A drone's satellite antenna stands on a thin mast, away from the power leads. One identical fitting at each end joins the mast to what it meets.

- The mast is a 5 mm carbon rod, 146 mm long, that reaches through each fitting to its mounting face.
- The lower fitting stands on a flat deck with two M3 threads, 18 mm apart about the mast.
- The upper one is turned over, under an antenna 72 mm across that weighs 35 g and has the same two threads.
- The screws are M3 button heads, 5.7 mm across, driven from the mast's side.
- A hard landing at 3 g sideways bends the mast's foot with about 0.16 N·m.
- Twenty are needed a year, for outdoor use.

The mast can't be threaded or pinned without weakening it, so it is glued into a long bore. The 5.1 mm bore leaves 0.05 mm all round for adhesive. At 17 mm long it is over three rod diameters deep, which keeps the rod upright and turns 0.16 N·m into side forces of only some 15 N.

The part is turned from 6061-T6, and its two 3.4 mm holes are then drilled in a jig. Its flange is 26 mm across and 3 mm thick, with 2.3 mm of metal outside the holes.

The boss tapers from 11 mm at the flange to 8 mm at its end, so it is strongest where the bending is greatest. At its foot it clears the screw heads by 9 − 2.85 − 5.5 = 0.65 mm. Tumbling finishes it.

The part in CadQuery (millimetres):

```python
"""Mast socket."""

import cadquery as cq

M3_CLEAR = 3.4
CHAMFER = 0.5
SOCKET_D, SOCKET_T, SOCKET_BOSS, SOCKET_H, SOCKET_PITCH, SOCKET_BORE = 26, 3, 9, 17, 18, 5.1
SIDES = (-1, 1)
SOCKET_SKIN = [(SOCKET_D / 2, 0), (SOCKET_D / 2, SOCKET_T), (SOCKET_BOSS / 2 + 1, SOCKET_T), (SOCKET_BOSS / 2 - CHAMFER, SOCKET_H)]


def half_section(*points):
    """A closed outline of radii and heights, to be revolved about z."""
    return cq.Workplane("XZ").polyline(points).close()


section = half_section((SOCKET_BORE / 2, 0), *SOCKET_SKIN, (SOCKET_BORE / 2, SOCKET_H))
socket = section.revolve(360, (0, 0, 0), (0, 1, 0))
holes = (
    cq.Workplane("XY")
    .pushPoints([(0, s * SOCKET_PITCH / 2) for s in SIDES])
    .circle(M3_CLEAR / 2)
    .extrude(SOCKET_H)
)

result = socket.cut(holes)
```
